The upper jaw of a combat robot is a lever: a ram pushes its top, its point bites, and a small nose drives the lower jaw. One a year.

Datum: the main pivot; distances forward and up.
- Pivot: a pressed-in steel hub, 15.9 mm across.
- Ram pin, 12.65 mm: 43.5 behind, 117 up, in a clevis slot 10.1 wide that reaches 25 mm past the pin.
- Lower jaw's bush, 12.65 mm: 31.5 forward, 4 up, turning between two plates 10.1 apart.
- Biting point: 207.5 forward, 66 up, hooked down so that a seized edge can't slip out.
- Loads: 7 kN from the ram; 3.8 kN up at the point; at the bush 23 kN in a bite and 39 kN if the lower jaw is stopped alone.
- It strikes steel armour, and must be light.

Everything lies in one plane, so the lever is one plate. At 9.53 mm it leaves 0.57 mm of play in both 10.1 mm gaps. The hardest spot is the nose: 39 kN / (12.65 x 9.03) = 340 MPa on the bore, which has a 0.5 mm chamfer at one edge. O1 tool steel, hardened after milling, bears that and keeps a point. The outline is laser-cut, and the bores are ground after hardening.

Round the nose bore stand 6.35 mm of metal. The eye's 14.5 mm radius fits the clevis slot. The hub's bore is 15.875 mm, a press fit.

Weight comes off the faces. The hook has a pocket 7.5 mm deep behind a 6 mm rim. The arm has a 4.2 mm pocket on one face and a 3.6 mm flute on the other. The post above the pivot is fluted on both faces. The stress in a bite is estimated at 670 MPa, and at 950 at the nose; both still have to be proved by load. The crown is bevelled, and the point is ground to a 0.5 mm land.

The part in CadQuery (millimetres):

```python
"""Beak. Built about the main pivot, with x to the rear, y up and z to the left."""

import math
import cadquery as cq

POCKET_R = 3.3  # corner of the lightening pockets
EYE, NOSE = (43.5, 117), (-31.5, 4)
JAW_T = 9.53
CROWN, BEAK_TIP = (-127, 79, 81), (-207.5, 66)
BEAK_BACK, BEAK_THROAT = (61.5, 61), (-22.5, 42)
BEAK = [(0, 0, 16), (*BEAK_BACK, -40), (*EYE, 14.5), CROWN, (*BEAK_TIP, 0), (-212, 91, 21), (-150, 104, -22), (-41.5, 78, -32), (*BEAK_THROAT, -12), (*NOSE, 12.7)]
ARM_FLUTE = [(-146, 144), (-17, 117.5), (13, 126), (-115, 147.5)]  # closed paths of a ball mill
POST_FLUTE = [(6, 20), (10.5, 60), (14, 80), (24, 97), (1, 90), (0.5, 40), (-12, 20)]
FLUTE_BALL_D, FLUTE_DEPTH = 19.05, 3.6
BEAK_POCKET_DEPTHS, BEAK_RIM, BEAK_RIB = (7.5, 4.2), 6, 4  # in hook and arm, on the right face
BEAK_RIB_X, BEAK_POCKET_Z, EYE_PAD_D, TIP_PAD_D = -154, 108, 20, 28
CROWN_BEVEL, CROWN_BEVEL_R, CROWN_BEVEL_MID, CROWN_BEVEL_SPAN = 3, 87, 130, 104
TIP_ANGLE, TIP_FACING, TIP_LAND = 27, 262, 0.5
JAW_POCKET_FILLET = 0.76
PIN_BORE = 12.7
PIN_LEAD = 0.5
SLEEVE_SEAT = 15.875


def heading(a, b):
    """The direction, in degrees, of the straight that leaves circle a and meets circle b."""
    return math.degrees(math.atan2(b[1] - a[1], b[0] - a[0]) - math.asin((b[2] - a[2]) / math.dist(a[:2], b[:2])))


def touch(circle, way):
    """Where an outline that runs in this direction touches the circle."""
    x, y, r = circle
    return x + r * math.sin(math.radians(way)), y - r * math.cos(math.radians(way))


def wrap(circles, z):
    """The outline, at height z, of a band that is drawn tight round the circles."""
    ways = [heading(a, b) for a, b in zip(circles, circles[1:] + circles[:1])]
    outline = cq.Workplane("XY", origin=(0, 0, z)).moveTo(*touch(circles[0], ways[-1]))
    for k, circle in enumerate(circles):
        if circle[2]:
            turn = (ways[k] - ways[k - 1]) % 360 - (360 if circle[2] < 0 else 0)
            outline = outline.threePointArc(touch(circle, ways[k - 1] + turn / 2), touch(circle, ways[k]))
        outline = outline.lineTo(*touch(circles[(k + 1) % len(circles)], ways[k]))
    return outline.close()


CROWN_BEVEL_SHIFT = CROWN[2] - CROWN_BEVEL - CROWN_BEVEL_R
CROWN_BEVEL_AT = (
    CROWN[0] + CROWN_BEVEL_SHIFT * math.cos(math.radians(CROWN_BEVEL_MID)),
    CROWN[1] + CROWN_BEVEL_SHIFT * math.sin(math.radians(CROWN_BEVEL_MID)),
    0,
)
BEAK_BORES = [((0, 0), SLEEVE_SEAT), (EYE, PIN_BORE), (NOSE, PIN_BORE)]
half, wide = JAW_T / 2, CROWN_BEVEL + 1


def ball_pass(start, end, floor):
    """The room that the ball mill leaves between two points."""
    dx, dy = end[0] - start[0], end[1] - start[1]
    length, r = math.hypot(dx, dy), FLUTE_BALL_D / 2
    k = r * math.sqrt(0.5)
    return (
        cq.Workplane(cq.Plane((*start, floor + r), (dx, dy, 0), (-dy, dx, 0)))
        .moveTo(-r, 0)
        .threePointArc((-k, k), (0, r))
        .lineTo(length, r)
        .threePointArc((length + k, k), (length + r, 0))
        .close()
        .revolve(360, (0, 0, 0), (1, 0, 0))
    )


def beak_pockets():
    """The hook's pocket and the arm's. They end above the post, which takes the nose's force."""
    field = wrap(BEAK, -half).offset2D(-BEAK_RIM - POCKET_R).extrude(-1)
    for at, d in ((EYE, EYE_PAD_D), (BEAK_TIP, TIP_PAD_D)):
        field = field.cut(cq.Workplane("XY", origin=(*at, -half)).circle(d / 2 + BEAK_RIM + POCKET_R).extrude(2, both=True))
    rib = cq.Workplane("XY", origin=(BEAK_RIB_X, BEAK_POCKET_Z, -half)).rect(BEAK_RIB + 2 * POCKET_R, 2 * BEAK_POCKET_Z).extrude(2, both=True)
    post_size = 2 * (BEAK_POCKET_Z + POCKET_R)
    post = cq.Workplane("XY", origin=(0, 0, -half)).rect(post_size, post_size).extrude(2, both=True)
    outlines = field.cut(rib).cut(post).faces(">Z").wires().vals()
    return [
        cq.Workplane("XY")
        .newObject([outline])
        .toPending()
        .offset2D(POCKET_R)
        .extrude(depth)
        .faces(">Z")
        .edges()
        .fillet(JAW_POCKET_FILLET)
        for outline, depth in zip(sorted(outlines, key=lambda w: w.Center().x), BEAK_POCKET_DEPTHS)
    ]


arm_flute, post_flute = ([ball_pass(a, b, half - FLUTE_DEPTH) for a, b in zip(path, path[1:] + path[:1])] for path in (ARM_FLUTE, POST_FLUTE))
crown = (
    cq.Workplane("XZ")
    .polyline([(CROWN_BEVEL_R - 1, half + 1), (CROWN_BEVEL_R + wide, half - wide), (CROWN_BEVEL_R + wide, half + 1)])
    .close()
    .revolve(CROWN_BEVEL_SPAN, (0, 0, 0), (0, 1, 0))
    .rotate((0, 0, 0), (0, 0, 1), CROWN_BEVEL_MID - CROWN_BEVEL_SPAN / 2)
    .translate(CROWN_BEVEL_AT)
)
tip = (
    cq.Workplane("XY")
    .box(40, 50, 10, centered=(True, True, False))
    .rotate((0, 0, 0), (0, 1, 0), TIP_ANGLE)
    .rotate((0, 0, 0), (0, 0, 1), TIP_FACING)
    .translate((*BEAK_TIP, TIP_LAND / 2))
)

part = wrap(BEAK, -half).extrude(JAW_T)
for at, d in BEAK_BORES:
    part = part.faces("<Z").workplane(origin=(*at, -half)).cskHole(d, d + 2 * PIN_LEAD, 90)
for pocket in beak_pockets():
    part = part.cut(pocket)
for cut in arm_flute:
    part = part.cut(cut)
for cut in (*post_flute, crown, tip):
    part = part.cut(cut).cut(cut.mirror("XY"))

result = part
```
